- Keeps spray mist and rinse water out between a drone's body and its removable canopy.
- Datum: the body's centre, x to the drone's left, y to the rear. The body's flat rim is 2.1 mm wide. Its centreline has six straight faces 153.4 mm from the centre, at 0, 60, 120, 180, 240 and 300 degrees from x, each 76 mm long.
- Between faces the line runs to a corner 141.4 mm from the centre at 30, 150, 210 and 330 degrees. At front and rear it runs straight across.
- A canopy rib 1.2 mm wide comes down on this centreline. Stops leave 1.6 mm between rib and rim.
- The canopy is plastic, held by eight small screws, and is taken off for service.
- 3,000 a year.

The canopy is held at only eight points, so the seal must close on little force. Closed-cell foam does that; solid rubber would lift the canopy between its screws. It is 2.5 mm thick when free and is squeezed to 1.6 mm, by 36%, which leaves room for unevenness in both mouldings.

The strip is 4.5 mm wide, though the rim is only 2.1 mm. The 1.2 mm rib then has 1.65 mm of foam on each side and still lands on it when the canopy sits a little off. The foam overhangs the rim by 1.2 mm on either side.

I cut it as one closed ring with a steel-rule die from self-adhesive sheet. A ring has no butt joint to leak, and its corners place it on the rim.

The model, in CadQuery:

```python
"""Canopy seal."""

import math
import cadquery as cq

BODY_R, FACE_HALF, NOTCH_R = 155, 38, 143
SEAL_R = 153.4
SEAL_FREE = 2.5
SEAL_W = 4.5


def sin(degrees):
    return math.sin(math.radians(degrees))


def cos(degrees):
    return math.cos(math.radians(degrees))


def polar(r, angle, aside=0):
    return r * cos(angle) - aside * sin(angle), r * sin(angle) + aside * cos(angle)


def mirrored(half):
    """A closed outline from its +x half, listed from the bottom up."""
    return [*half, *((-x, y) for x, y in reversed(half))]


def inset(points, by):
    """An anticlockwise outline with every side moved inward."""
    moved = []
    for a, b, c in zip(points[-1:] + points[:-1], points, points[1:] + points[:1]):
        u = (cq.Vector(b) - cq.Vector(a)).normalized()
        v = (cq.Vector(c) - cq.Vector(b)).normalized()
        way = (u + v) * (by / (1 + u.dot(v)))
        moved.append((b[0] - way.y, b[1] + way.x))
    return moved


def body_plan(r):
    """Six straight faces, with an inward corner at 30, 150, 210 and 330 degrees."""
    right = [(r, -FACE_HALF), (r, FACE_HALF)]
    front = [polar(r, -60, -FACE_HALF), polar(r, -60, FACE_HALF), polar(NOTCH_R + r - BODY_R, -30)]
    rear = [polar(NOTCH_R + r - BODY_R, 30), polar(r, 60, -FACE_HALF), polar(r, 60, FACE_HALF)]
    return mirrored(front + right + rear)


line = body_plan(SEAL_R)

seal = (
    cq.Workplane("XY")
    .polyline(inset(line, -SEAL_W / 2)).close()
    .polyline(inset(line, SEAL_W / 2)).close()
    .extrude(SEAL_FREE)  # closed cells, squeezed by a third
)

result = seal
```
